- A removable lid in a drone's belly, beside the nose wheel's door, for access to the wheel bay.
- Datum: centre line x = 0 (port positive), y aft, z up.
- Room in the belly, corners (x, y): (48, 304), (291, 304), (386, 455), (285, 571), (48, 571). Its three outer corners are rounded to a radius of 41 mm. The moving door's edge is at x = 48. Keep about 1 mm clear all round.
- Belly surface: z = 174 at y = 305 and 122 at y = 570 on the centre line, rising to about 200 at (375, 455).
- M4 threaded strips under the surrounding skin at (72, 317), (165, 317), (262, 316), (355, 468), (305, 528), (240, 558), (156, 558), (72, 558).
- A separate stiffener will be bonded inside at x = 55, from y = 312 to 563.
- Air load 3.0 kPa, with spray and stones from the wheel.
- Yearly need: 12.

Over 0.076 m² the air load is 3,000 × 0.076 = 230 N, or 29 N for each of eight screws. The sheet is therefore chosen for handling and stones: 0.8 mm 5052-H32, formed to the belly's curve from a laser-cut blank and then trimmed.

The outline keeps 1 mm from the door and from the opening. Its three outer corners have 40 mm radii; the two beside the door have only 3 mm, to keep that edge straight. This edge has no screws along its 265 mm, so it relies on the bonded stiffener.

The eight holes are 4.5 mm, which lets M4 screws find their strips despite forming tolerance. They are plain holes for button heads, because 0.8 mm sheet is too thin to countersink for an M4 head. The edge has no flange, so the lid drops straight out.

The part in build123d (millimetres):

```python
"""Nose lid port."""

import math
from functools import cache
from build123d import *

Z = Vector(0, 0, 1)
SIDES = (1, -1)  # port, starboard
CLEARANCE = {3: 3.4, 4: 4.5, 5: 5.5, 6: 6.6, 8: 9}
LEAD_IN = 0.5  # chamfer at seats and shaft ends
SKIN, STRESSED_SKIN = 0.6, 0.8
SEAM = 1.0  # gap round hatches and doors
HULL = [(2, 20, 343, 329, 315, 0), (25, 110, 377, 333, 292, 2), (170, 285, 434, 349, 206, 14), (430, 470, 477, 374, 141, 24),
        (800, 652, 526, 396, 87, 30), (1270, 755, 553, 407, 42, 32), (1820, 860, 558, 405, 58, 28), (2370, 905, 524, 396, 128, 16),
        (2960, 935, 473, 384, 180, 4), (3470, 867, 402, 366, 225, 2), (3890, 657, 378, 358, 285, 1), (4130, 465, 377, 361, 325, 0),
        (4230, 300, 377, 364, 351, 0)]
BELLY_T, CHINE_T, CROWN_T = 0, 7, 12  # places round a half section
HATCH = [(412, 795, 70), (505, 1220, 2000), (572, 1730, 2000), (582, 2270, 200), (490, 2420, 120), (250, 2442, 800)]
NOSE_PANEL = [(305, 320, 50), (400, 624, 40), (150, 610, 1000)]
REAR_PANEL = [(325, 2843, 80), (508, 2990, 80), (492, 3230, 300), (385, 3420, 120), (200, 3453, 300)]
HEX_COVER = [(436, 2571, 8), (613, 2473, 8), (791, 2566, 8), (786, 2773, 8), (616, 2875, 8), (429, 2768, 8)]
TONGUE, MAIN_X = 48, 680  # half the width of a leg's door; the main legs' place
DOOR_Y = {"nose": (155, 857), "main": (2040, 2848)}
NOSE_DOOR = [(TONGUE, DOOR_Y["nose"][0], 20), (TONGUE, DOOR_Y["nose"][1], 3)]
MAIN_DOOR = [(MAIN_X + s * TONGUE, DOOR_Y["main"][end], (20, 8)[end]) for s, end in ((-1, 0), (1, 0), (1, 1), (-1, 1))]
NOSE_LID = [(TONGUE + SEAM, 305, 3), (290, 305, 40), (385, 455, 40), (285, 570, 40), (TONGUE + SEAM, 570, 3)]
MAIN_LID = [(445, 2660, 20), (MAIN_X - TONGUE - SEAM, 2660, 3), (MAIN_X - TONGUE - SEAM, DOOR_Y["main"][1], 3), (445, DOOR_Y["main"][1], 20)]
COVER_SCREWS = {"Nose panel": [(60, 332, -90), (160, 332, -90), (100, 598, 90), (330, 607, 90)],
                "Rear panel": [(200, 2855, -90), (420, 2937, -51), (490, 3140, 4), (420, 3333, 29), (130, 3441, 90)],
                "Hexagon cover": [(470, 2566, -119), (720, 2800, 59), (520, 2806, 120)],
                "Nose lid": [(72, 317, -90), (165, 317, -110), (262, 316, -110), (355, 468, 66), (305, 528, 68), (240, 558, 90), (156, 558, 90), (72, 558, 90)],
                "Main lid": [(600, 2672, -90), (457, 2754, 180), (600, 2830, 90)]}
TAB = (40, 16, 4)  # tapped strip under the skin


def bend(before, corner, after, radius):
    """Start, middle and end of the arc that rounds a corner."""
    u, v = (before - corner).normalized(), (after - corner).normalized()
    if not radius:
        return corner, corner, corner
    half = math.acos(max(u.dot(v), -1)) / 2
    return corner + u * (radius / math.tan(half)), corner + (u + v).normalized() * (radius / math.sin(half) - radius), corner + v * (radius / math.tan(half))


def outline(*corners, radius=0):
    """A flat face through corners (x, y) or (x, y, radius)."""
    points = [Vector(*c[:2]) for c in corners]
    arcs = [bend(points[k - 1], points[k], points[(k + 1) % len(points)], c[2] if len(c) > 2 else radius) for k, c in enumerate(corners)]
    edges = []
    for (start, middle, end), following in zip(arcs, arcs[1:] + arcs[:1]):
        if (end - start).length > 1e-6:
            edges.append(Edge.make_three_point_arc(start, middle, end))
        if (following[0] - end).length > 1e-6:
            edges.append(Edge.make_line(end, following[0]))
    return Face(Wire(edges))


def both_sides(half):
    """An outline from its port half."""
    return [*half, *((-c[0], *c[1:]) for c in reversed(half))]


def grown(corners, gap):
    """A counter-clockwise outline, larger by a gap all round."""
    points, result = [Vector(*c[:2]) for c in corners], []
    for k, (p, c) in enumerate(zip(points, corners)):
        a, b = (p - points[k - 1]).normalized().cross(Z), (points[(k + 1) % len(points)] - p).normalized().cross(Z)
        q = p + (a + b) * (gap / (1 + a.dot(b)))
        result.append((q.X, q.Y, c[2] + gap * math.copysign(1, a.cross(b).Z)))
    return result


def polar(radius, angle):
    return radius * math.cos(math.radians(angle)), radius * math.sin(math.radians(angle))


def half_profile(corners):
    """The section of a round piece from corners (radius, z), ready to revolve about z."""
    return Plane.XZ * outline(*corners)


def aim(at, way, x=None):
    """The place at a point whose z points this way."""
    return Plane(origin=tuple(at), x_dir=x, z_dir=tuple(way)).location


def plain(at, along, d, depth):
    return dict(at=tuple(at), along=tuple(along), d=d, depth=depth)


def drill(holes):
    """Cuts holes into the piece that is being built."""
    tools = []
    for hole in holes:
        r, depth = hole.get("ream", hole["d"]) / 2, hole["depth"]
        if "seat" in hole:
            wall = [(r + LEAD_IN, 0), (r, LEAD_IN), (r, depth), (0, depth)]
        elif "countersink" in hole:
            wall = [(hole["countersink"] / 2, 0), (r, hole["countersink"] / 2 - r), (r, depth), (0, depth + 0.6 * r)]
        else:
            wall = [(r, depth), (0, depth + 0.6 * r)]
            wall = [(hole["tap"] / 2, 0), (hole["tap"] / 2, hole["tap_depth"]), (r, hole["tap_depth"]), *wall] if "tap" in hole else [(r, 0), *wall]
        tools.append(aim(hole["at"], hole["along"]) * Solid.revolve(half_profile([(0, -1), (wall[0][0], -1), *wall[0 if "seat" in hole or "countersink" in hole else 1:]]), 360, Axis.Z))
    if tools:
        add(tools, mode=Mode.SUBTRACT)


def between(a, b, f):
    return tuple(p + (q - p) * f for p, q in zip(a, b))


def steps(a, b, count):
    return [a + (b - a) * k / count for k in range(count + 1)]


def solve(f, a, b):
    """Where f changes its sign between a and b."""
    p, q = f(a), f(b)
    for _ in range(60):
        m = b - q * (b - a) / (q - p)
        r = f(m)
        if abs(r) < 1e-5:
            break
        a, p = (b, q) if r * q < 0 else (a, p / 2)
        b, q = m, r
    return m


def blend(points, t):
    """The point of a cubic B-spline with these control points at t."""
    k = min(max(int(t), 0), len(points) - 4)
    f = t - k
    shares = ((1 - f) ** 3, 3 * f ** 3 - 6 * f * f + 4, -3 * f ** 3 + 3 * f * f + 3 * f + 1, f ** 3)
    return tuple(sum(s * c for s, c in zip(shares, column)) / 6 for column in zip(*points[k:k + 4]))


def half_section(y, w, crown, chine, belly, groove):
    """Control points from the belly over the chine to the crown."""
    up, down = crown - chine, chine - belly
    lip, shoulder, bilge = 0.38 * up * down / (up + down), up * w / (w + 2 * up), down * w / (w + 2 * down)
    side = w - groove
    points = [(0, -down), (0.31 * w, -down), (0.62 * w, -0.93 * down), (side - 0.32 * bilge, -0.71 * down), (side - 0.03 * bilge, -0.41 * down),
              (side, -1.35 * lip), (w, -lip), (w, 0), (w, lip), (w - 1.05 * shoulder, 0.68 * up), (0.68 * w, 0.9 * up), (0.34 * w, up), (0, up)]
    points = [(-points[1][0], -down), *points, (-points[-2][0], up)]
    return [(x, y, chine + z) for x, z in points]


ROWS = [half_section(*row) for row in HULL]
NET = [[between(b, a, 2) for a, b in zip(ROWS[0], ROWS[1])], *ROWS, [between(b, a, 2) for a, b in zip(ROWS[-1], ROWS[-2])]]
NET_Y = [(row[0][1],) for row in NET]


def row_at(y):
    return solve(lambda v: blend(NET_Y, v)[0] - y, -0.2, len(HULL) - 0.8)


@cache
def station(y):
    """The control points of the body's section at y."""
    v = row_at(y)
    return [blend(column, v) for column in zip(*NET)]


def hull(y, t, out=0.0):
    """A point of the port half at y, out from the inside of the skin."""
    x, _, z = blend(station(y), t)
    n = hull_normal(y, t) if out else Vector(1, 0, 0)
    return Vector(x, y, z) + Vector(n.X, 0, n.Z) * (out / (n.X ** 2 + n.Z ** 2))


def hull_normal(y, t):
    return (hull(y + 1, t) - hull(y - 1, t)).cross(hull(y, t + 0.01) - hull(y, t - 0.01)).normalized()


def hull_t(x, y, top):
    """The place round the section that lies over or under x."""
    return solve(lambda t: blend(station(y), t)[0] - abs(x), CHINE_T, CROWN_T + 0.01 if top else -0.01)


def hull_z(x, y, top, out=0.0):
    t = hull_t(x, y, top)
    return hull(y, t).Z + out / hull_normal(y, t).Z


def on_hull(p):
    """The point of the body's outer face next to p, and the outward normal there."""
    y = round(p.Y)
    t = min(steps(0, CROWN_T, 24), key=lambda t: math.dist(blend(station(y), t), p))
    for _ in range(4):
        q, n = hull(y, t), hull_normal(y, t)
        slip, round_it = p - q - n * (p - q).dot(n), (hull(y, t + 0.01) - q) * 100
        dy = round(slip.Y * 0.8)
        t += max(-0.4, min(0.4, (q + slip - hull(y + dy, t)).dot(round_it) / round_it.length ** 2))
        y += dy
    q, n = hull(y, t), hull_normal(y, t)
    return p - n * ((p - q).dot(n) - SKIN), n


def curve(points):
    return Edge.make_spline(list(points), parameters=list(range(len(points))))


def lofted(*runs):
    """A solid lofted through runs of bands; a band is two rows of points, joined at their ends."""
    pairs = [[(curve(a), curve(b)) for a, b in run] for run in runs]
    faces = [Face.make_surface_from_curves(*pairs[k][k]) for k in (0, -1)]
    for run in pairs:
        faces += Shell.make_loft([Wire([a, Edge.make_line(a @ 1, b @ 1), b, Edge.make_line(b @ 0, a @ 0)]) for a, b in run]).faces()
    return Solid(Shell(faces))


def hull_stations(y0, y1):
    """Sections from y0 to y1, closer where the body turns."""
    a, b = row_at(y0), row_at(y1)
    vs = steps(a, b, max(round(3 * (b - a)), 5))
    return [y0, *(round(blend(NET_Y, v)[0], 1) for v in ((vs[0] + vs[1]) / 2, *vs[1:-1], (vs[-2] + vs[-1]) / 2)), y1]


def hull_bands(y0, y1, t0, t1, thickness=SKIN):
    """Bands of the body's skin; a t beyond the belly or the crown runs on to starboard."""
    def point(y, t, out):
        over = t < BELLY_T or t > CROWN_T
        p = hull(y, (-t if t < 0 else 2 * CROWN_T - t) if over else t, out)
        return Vector(-p.X if over else p.X, p.Y, p.Z)
    ts = steps(t0, t1, round(4 * (t1 - t0)))
    return [[[[point(y, t, out) for t in ts] for out in (0, thickness)] for y in hull_stations(y0, y1)]]


def closed(half):
    return grown(both_sides(half), 0)


COVERS = {"Cargo hatch": (closed(HATCH), 8.9, 15.1), "Nose panel": (closed(NOSE_PANEL), 8.4, 15.6), "Rear panel": (closed(REAR_PANEL), 10, 14),
          "Hexagon cover": (HEX_COVER, 8.8, 11), "Nose door": (closed(NOSE_DOOR), -1, 1), "Main door": (MAIN_DOOR, 1.8, 3.3), "Nose lid": (NOSE_LID, 0.15, 3.4),
          "Main lid": (MAIN_LID, 1.1, 2.6)}
TAB_CORNERS = [(x, s * (TAB[1] / 2 - 1)) for x, s in ((-7, -1), (TAB[0] - 9, -1), (TAB[0] - 9, 1), (-7, 1))]  # from its screw


def cover_thickness(name):
    return SKIN if COVERS[name][1] > CHINE_T else STRESSED_SKIN


def cover_bands(name):
    corners, t0, t1 = COVERS[name]
    return hull_bands(min(c[1] for c in corners) - 10, max(c[1] for c in corners) + 10, t0, t1, cover_thickness(name))


def cover_screws(name, side=1):
    """Places on the outside of a cover, with x over the edge and z square to the four corners of the tab."""
    places = []
    for x, y, angle in COVER_SCREWS.get(name, []):
        p, n = on_hull(Vector(x, y, hull_z(x, y, COVERS[name][1] > CHINE_T, SKIN)))
        way = Vector(*polar(1, angle))
        first = Plane(p, way - n * way.dot(n), n)
        a, b, c, d = (on_hull(first.from_local_coords((*corner, 0)))[0] for corner in TAB_CORNERS)
        p, n = p + n * (cover_thickness(name) - SKIN + 0.02), (c - a).cross(d - b).normalized()
        p, n, way = (Vector(side * v.X, v.Y, v.Z) for v in (p, n, way - n * way.dot(n)))
        places.append(Plane(p, way, n))
    return places


def cover_holes(name):
    return [plain(p.origin + p.z_dir, -p.z_dir, CLEARANCE[4], 3) for side in (SIDES if COVERS[name][2] > CROWN_T else SIDES[:1]) for p in cover_screws(name, side)]


def cover(name):
    with BuildPart() as panel:
        add(lofted(*cover_bands(name)))
        extrude(outline(*COVERS[name][0]), amount=600, dir=Z, mode=Mode.INTERSECT)
        drill(cover_holes(name))
    return panel.part


@cache
def make_nose_lid_port():
    return cover("Nose lid")


result = make_nose_lid_port()
```
